Turning on a fixed 2.0 mm hardened pin, this pinion passes a servo's drive from one wheel to the next at up to 2,400 rpm and 0.046 N m. From the thrust face at its foot, the wheel that drives it is 1.0 mm thick, aluminium, with a 3.2 mm bore, and must be fixed to it; the wheel it drives has 49 teeth of module 0.3, shifted in by 0.5, lies between 1.3 and 2.8 mm with its axis 9.0 mm away, and must turn 4.45 times slower; another gear on the same pin leaves 3.3 mm of length, end float included. Production is 200,000 a year, greased for life.

The ratio asks for 11 teeth, and so few would be undercut at the root. Shifting them out by 0.5 prevents that and matches the wheel's inward shift. The root circle is then 2.85 mm, and a 2.03 mm bore leaves a wall of 0.41 mm.

Such a thin wall, running fast on a hard pin, calls for hardened steel. 16MnCr5 is turned and hobbed soft, then case-hardened.

The teeth run the full 3.1 mm. Over the first 1.0 mm they are turned down to 3.23 mm, and these stubs are pressed into the 3.2 mm bore, where they cut their own grip in the aluminium. The full teeth, 4.2 mm across, form the shoulder that the wheel is pressed against. The remaining 2.1 mm of tooth overlaps the driven wheel at both faces, so end float doesn't narrow the contact.

The part in CadQuery (millimetres):

```python
"""First pinion."""

import math
import cadquery as cq

LEAD_IN = 0.15
SMALL_LEAD_IN = 0.1
PRESSURE_ANGLE = 20
# module, teeth, shift, topped, backlash: shift and topped in modules; backlash is this gear's share of the mesh's
PINION_1 = (0.3, 11, 0.5, 0.05, 0.02)
BORE_A = 2.03
BITE = 0.03
WHEEL_1_H = 1.0
SEAT_1 = 3.2
PINION_1_H = 2.1


def tip_r(gear):
    module, teeth, shift, topped, _ = gear
    return module * (teeth / 2 + 1 + shift - topped)


def polar(r, angle):
    return r * math.cos(angle), r * math.sin(angle)


def toothed(gear):
    """The outline of an involute gear, with a tooth on +X."""
    module, teeth, shift, _, backlash = gear
    alpha, pitch, tip = math.radians(PRESSURE_ANGLE), module * teeth / 2, tip_r(gear)
    base, root = pitch * math.cos(alpha), pitch + module * (shift - 1.25)
    thick = module * (math.pi / 2 + 2 * shift * math.tan(alpha)) - backlash
    involute = lambda a: math.tan(a) - a
    half = lambda r: thick / (2 * pitch) + involute(alpha) - involute(math.acos(min(base / r, 1)))
    step = 2 * math.pi / teeth
    flank = [base + share * (tip - base) for share in (0, 0.15, 0.4, 0.7, 1)]
    outline = cq.Workplane("XY").moveTo(*polar(root, -half(root)))
    for k in range(teeth):
        rise = [polar(r, k * step - half(r)) for r in flank]
        fall = [polar(r, k * step + half(r)) for r in reversed(flank)]
        if k > 0:
            outline = outline.lineTo(*polar(root, k * step - half(root)))
        outline = (
            outline.lineTo(*rise[0])
            .threePointArc(rise[1], rise[2])
            .threePointArc(rise[3], rise[4])
            .lineTo(*fall[0])
            .threePointArc(fall[1], fall[2])
            .threePointArc(fall[3], fall[4])
            .lineTo(*polar(root, k * step + half(root)))
        )
    return outline.close()


def turned(points):
    """A round feature on the Z axis, from half its section: (radius, height) points."""
    return cq.Workplane("XZ").polyline(points).close().revolve(360, (0, 0, 0), (0, 1, 0))


gear = PINION_1
height = PINION_1_H
stub_d = SEAT_1 + BITE
spigot = WHEEL_1_H
bore = BORE_A

stub, outside = stub_d / 2, tip_r(gear) + 1
result = (
    toothed(gear)
    .extrude(spigot + height)
    .cut(turned([(stub - LEAD_IN, 0), (outside, 0), (outside, spigot), (stub, spigot), (stub, LEAD_IN)]))
    .cut(turned([
        (0, 0),
        (bore / 2 + SMALL_LEAD_IN, 0),
        (bore / 2, SMALL_LEAD_IN),
        (bore / 2, spigot + height),
        (0, spigot + height),
    ]))
)
```
